Something soft has to stop a 16 mm air piston at each end of its stroke, three times a second, with up to 161 N at 8 bar and no more than 0.3 mm of give. It lies in a round recess 12.2 mm wide and 0.8 mm deep, stands 0.7 mm proud, and leaves the middle free for a 5.97 mm rod at one end and a 5.7 mm screw head at the other; the upper one meets a roof with an 8.9 mm hole in it. Air at 1.5 bar must still reach the whole piston from rest, greased parts surround it, and 4,000 are needed a year.

Recess and stand-off add up to 1.5 mm, a plain sheet thickness, so the part is cut from nitrile sheet in one stroke of a steel-rule die. Nitrile stands the grease. The ring is 12 mm outside and 6.4 inside, which centres it in the recess and clears rod and screw head. At the upper end only the ring outside the roof's hole bears, about 46 mm², so the pressure is 161 / 46 = 3.5 MPa. That asks for a hard grade, 80 Shore A; I expect about 0.25 mm of give, still to be tested. A closed ring could seal against the piston and leave air only 88 of its 201 mm² to start on, or 13 N at 1.5 bar. A 3 mm gap in the ring lets the air into the middle. The gap's corners are rounded by 0.5 mm.

The model, in CadQuery:

```python
"""Bumper."""

import cadquery as cq

BUMPER_D, BUMPER_HOLE, BUMPER_T = 12, 6.4, 1.5  # 80 Shore A: gives under 0.3 at 8 bar
BUMPER_VENT, BUMPER_R = 3, 0.5  # a gap in the ring lets the air reach the whole piston at the ends of the stroke

vent = cq.Workplane("XY").box(BUMPER_D, BUMPER_VENT, BUMPER_T, centered=(False, True, False))

bumper = (
    cq.Workplane("XY")
    .circle(BUMPER_D / 2)
    .circle(BUMPER_HOLE / 2)
    .extrude(BUMPER_T)
    .cut(vent)
    .edges("|Z")
    .fillet(BUMPER_R)
)

result = bumper
```
